The relay's contacts and lamp must stay visible behind a closed housing, which is also the grip for pulling it from its socket with 50 N. Heights are from the base's flange, where the rim rests; x and y from its centre.

- Base: flange 21 x 27; plug above it 19.0 x 25.0, with a closed wall up to 5.2 behind each lug. On each side a lug, 4.0 wide at y 0, reaches x ±10.05 with a flat underside at 1.6 and a ramp on top.
- Core's tail: 5.4 across, reaches y -12.4 at height 16.0.
- Arc barrier: loose, top at 9.2, front wall 0.7 thick at y 11.8, x ±9.2 at its foot. It must be kept down.
- Armature's fins: 0.8 thick, at x 0, ±4.4 and ±8.5, reach y 12.0 between heights 18.5 and 23.5. In a knock the cover must stop them before the armature leaves its hinge, 1.0 further forward.
- Other rigid parts inside: within x ±8.9; the lamp reaches 32.25.
- Outside limits: 24 x 31, height 37.

IP40, V-0, up to 55 °C outside, fitted without tools; 1,000,000 a year.

Visibility and V-0 lead to clear PC V0, injection moulded and polished. The wall is 1.15 so that it fills, with 0.5° of draft, and clears the plug by 0.1, or 0.4 at the groove in the rear wall, so a 1 mm probe stays out.

Two windows, 4.6 x 2.3, snap over the lugs; the plug's walls close them from behind. A ramp inside each sill adds 0.15, so the sill overlaps its lug by 0.6. Under 50 N each sill, 1.4 high, sees about 25 x 4.6 / 8 / 0.376 = 38 MPa as a beam with fixed ends, loaded at its middle; a pull test has to show that it doesn't slip off.

The core's tail would almost touch the rear wall. A groove 0.3 deep clears it, and a raised panel outside keeps the wall's thickness. Two ribs on the front wall end 0.2 above the barrier and keep it down. They pass between the armature's fins, which the wall itself stops after 0.4.

The ceiling is at 32.45, just over the lamp. The gate sits in a dimple on top. Outside it is 21.5 x 27.8 and 33.7 high.

The part in FreeCAD (millimetres):

```python
"""Cover. Its rim is at z 7.8; the brief's heights count from there."""

import math

import FreeCAD as App
import Part
from FreeCAD import Vector

PITCH = 4.4
POST_TOP = 17.0
DRAFT = 0.5
PLAY = 0.1
RIM_Z = 7.8
STEP_Z = 13.0
TOP_Z = 41.5
COVER_W, COVER_L = 21.5, 27.5
WALL = 1.15  # thick enough to fill
WINDOW_W = 4.6
WINDOW_H = 2.3
WINDOW_Z = 9.2
SILL = 0.15
LUG_W = 4.0
PANEL_W, PANEL_TOP, PANEL_OUT, GUSSET = 7.4, 29.4, 0.3, 2.0
FIELD_W, FIELD_L, FIELD_Z = 18.4, 24.4, TOP_Z - 0.1
GATE_Y, GATE_D, DIMPLE_D = -9.5, 1.2, 2.8
BARRIER_Y = 11.8
BARRIER_T = 0.7


def drafted(u0, u1, v0, v1, z0, z1, draft=DRAFT):
    """A block by the edges of its base, its four sides leaning in by the draft."""
    d = (z1 - z0) * math.tan(math.radians(draft))
    block = Part.makeWedge(u0, z0, -v1, -v1 + d, u0 + d,
                           u1, z1, -v0, -v0 - d, u1 - d)
    block.rotate(Vector(0, 0, 0), Vector(1, 0, 0), 90)  # a wedge narrows along y
    return block


def cover_body():
    radius = 0.7
    height = TOP_Z - RIM_Z
    top_radius = radius - height * math.tan(math.radians(DRAFT))
    x, y = COVER_W / 2, COVER_L / 2
    corners, rounds = [], []
    for u, v, turn in ((1, 1, 0), (-1, 1, 90), (-1, -1, 180), (1, -1, 270)):
        place = App.Placement(Vector(u * (x - radius), v * (y - radius), RIM_Z),
                              App.Rotation(Vector(0, 0, 1), turn))
        corner = Part.makeBox(1, 1, height)
        corner.Placement = place
        corners.append(corner)
        quarter = Part.makeCone(radius, top_radius, height, Vector(0, 0, 0), Vector(0, 0, 1), 90)
        quarter.Placement = place
        rounds.append(quarter)
    body = drafted(-x, x, -y, y, RIM_Z, TOP_Z).cut(corners)
    body = body.fuse(rounds).removeSplitter()
    return body.makeFillet(0.3, [e for e in body.Edges if e.CenterOfMass.z > TOP_Z - 0.01])


def cover_room():
    x, y = COVER_W / 2 - WALL, COVER_L / 2 - WALL
    room = drafted(-x, x, -y, y, RIM_Z, FIELD_Z - WALL)
    # gussets fill the rear corners
    reach = (x + y - GUSSET) / math.sqrt(2)
    diamond = drafted(-reach, COVER_L, -reach, COVER_L, RIM_Z, FIELD_Z - WALL)
    diamond.rotate(Vector(0, 0, 0), Vector(0, 0, 1), 45)
    room = room.common(diamond).removeSplitter()
    room = room.makeFillet(0.35, [e for e in room.Edges if e.CenterOfMass.z > RIM_Z + 1])
    # they end just above the base
    room = room.fuse(drafted(-x, x, -y, GUSSET + 1 - y, RIM_Z, STEP_Z + 2 * PLAY)).removeSplitter()
    # groove behind the panel, for the core's tail
    groove = drafted(0.6 - PANEL_W / 2, PANEL_W / 2 - 0.6, -y - PANEL_OUT, 0, RIM_Z, PANEL_TOP - 0.8)
    room = room.fuse(groove).removeSplitter()
    # ramps under the windows ride over the lugs
    profile = Part.makePolygon([
        Vector(x, -LUG_W / 2, RIM_Z),
        Vector(x, -LUG_W / 2, WINDOW_Z),
        Vector(x - SILL, -LUG_W / 2, WINDOW_Z),
        Vector(x, -LUG_W / 2, RIM_Z),
    ])
    ramp = Part.Face(profile).extrude(Vector(0, LUG_W, 0))
    room = room.cut([ramp, ramp.mirror(Vector(0, 0, 0), Vector(1, 0, 0))])
    # two ribs on the front wall keep the arc barrier down
    rib_z = POST_TOP + 2 * PLAY
    ribs = [
        drafted(u - 0.5, u + 0.5, BARRIER_Y - BARRIER_T / 2, COVER_L,
                rib_z, rib_z + TOP_Z - POST_TOP, -DRAFT)
        for u in (-PITCH / 2, PITCH / 2)
    ]
    return room.cut(ribs)


cover = cover_body()

# raised panel on the rear wall
panel = drafted(-PANEL_W / 2, PANEL_W / 2, -COVER_L / 2 - PANEL_OUT, 0, RIM_Z, PANEL_TOP)
cover = cover.fuse(panel).removeSplitter()
cover = cover.cut(cover_room())

windows = Part.makeBox(2 * COVER_W, WINDOW_W, WINDOW_H, Vector(-COVER_W, -WINDOW_W / 2, WINDOW_Z))
cover = cover.cut(windows)

# sunk field for the print
field = Part.makeBox(FIELD_W, FIELD_L, WALL, Vector(-FIELD_W / 2, -FIELD_L / 2, FIELD_Z))
field = field.makeFillet(0.3, [e for e in field.Edges if abs(e.CenterOfMass.z - FIELD_Z - WALL / 2) < 0.01])
cover = cover.cut(field)

# dimple round the gate
gate = Vector(0, GATE_Y, FIELD_Z - 0.15)
dimple = Part.makeCylinder(DIMPLE_D / 2, 0.15, gate).cut(Part.makeCylinder(GATE_D / 2, 0.15, gate))
cover = cover.cut(dimple)

result = cover.removeSplitter()
Part.show(result)
```
